A yoke slides up and down in a sealed crankcase and must not twist on its round rods. This part stops it, and shuts the port through which it is fitted.

- Datum: the crankcase's outer side face; depths inwards.
- Port: 3/8-24 UNF through a wall about 9.7 mm thick, with a counterbore 14.1 mm across and 1.4 deep for an O-ring 9.3 x 1.78.
- Yoke edge: at 14 mm depth. Its groove runs along the stroke, 4.1 mm wide and 2.5 deep, with 0.76 mm root radii.
- Stroke: 25 mm, 72 times a minute. Only bearing friction tries to twist the yoke, so the side force is small.
- Dry helium inside, at up to 2 MPa; 310 N on the closure.
- Must come out with a spanner from outside.
- Number: 600 a year.

Guide and closure are one piece, turned from phosphor bronze hexagon bar, so there is no separate pin to work loose inside the crankcase.

The bronze is chosen for the pin. The yoke is hardened 420 stainless steel, and the pin rubs on it dry for 3.6 m a minute, or about 1,900 km in a year of running. Soft 304 galls on stainless steel even under a small force, and its dust would get into the helium. Phosphor bronze runs on hardened steel without galling. The pin will still wear, and is renewed with the plug.

The tip is a 4.0 mm pin, which leaves 0.1 mm of play in the groove. It ends 15.74 mm deep: 1.74 mm inside the groove and 0.76 mm off its floor, clear of the root radii. Behind the tip the shank grows to 7 mm for stiffness. That step ends 1.26 mm before the yoke's edge, so only the pin can touch.

The thread runs to 9 mm depth, with a 2 mm relief under the head so that the head seats flat. The hexagon is 17.46 mm across flats and covers the 14.1 mm counterbore fully. Seated on the face, it squeezes the O-ring to 1.4 mm, or 21%, and fixes the pin's depth without any setting.

CAD program (build123d, mm):

```python
"""Guide plug, of phosphor bronze. Its pin runs dry in the yoke's groove."""

from build123d import *

UNF_3_8 = (9.525, 1.058)
SLIP = 0.1
EDGE = 0.5
NARROW_W = 84
GUIDE_PLUG = (17.462, 5.5)
PLUG_L = 9
PLUG_NECK = 2
YOKE_W = 56
GUIDE_GROOVE = (4.1, 2.5)
GROOVE_ROOT = 0.762


def turned(*steps, z=0, mode=Mode.ADD):
    """Round steps along +z, each (diameter, length) or a cone (diameter, end diameter, length)."""
    points = [(0, z)]
    for *diameters, length in steps:
        points += [(diameters[0] / 2, z), (diameters[-1] / 2, z + length)]
        z += length
    with BuildSketch(Plane.XZ) as half:
        Polygon(*dict.fromkeys(points), (0, z), align=None)
    revolve(half.sketch, Axis.Z, mode=mode)


def led_in(d, length, edge=EDGE):
    """A step that starts with a chamfer."""
    return (d - 2 * edge, d, edge), (d, length - edge)


def hexagon(flats, height, z=0):
    """A hexagon with its corners chamfered at both ends."""
    crown, body, bevel = flats - 0.4, 1.2 * flats, 0.06 * flats
    with BuildPart() as head:
        with BuildSketch(Plane.XY.offset(z)):
            RegularPolygon(flats / 2, 6, major_radius=False)
        extrude(amount=height)
        turned((crown, body, bevel), (body, height - 2 * bevel), (body, crown, bevel), z=z, mode=Mode.INTERSECT)
    add(head.part)


def neck(thread):
    """The diameter of a thread's relief."""
    return round(thread[0] - 1.5 * thread[1], 1)


def plug(head, thread, relief=PLUG_NECK):
    hexagon(*head)
    turned(*led_in(thread[0], PLUG_L - relief, 0.8), (neck(thread), relief), z=-PLUG_L)


reach = (NARROW_W - YOKE_W) / 2 + GUIDE_GROOVE[1] - GROOVE_ROOT
with BuildPart() as p:
    plug(GUIDE_PLUG, UNF_3_8)
    turned((GUIDE_GROOVE[0] - SLIP, 3), (7, reach - PLUG_L - 3), z=-reach)

result = p.part
```
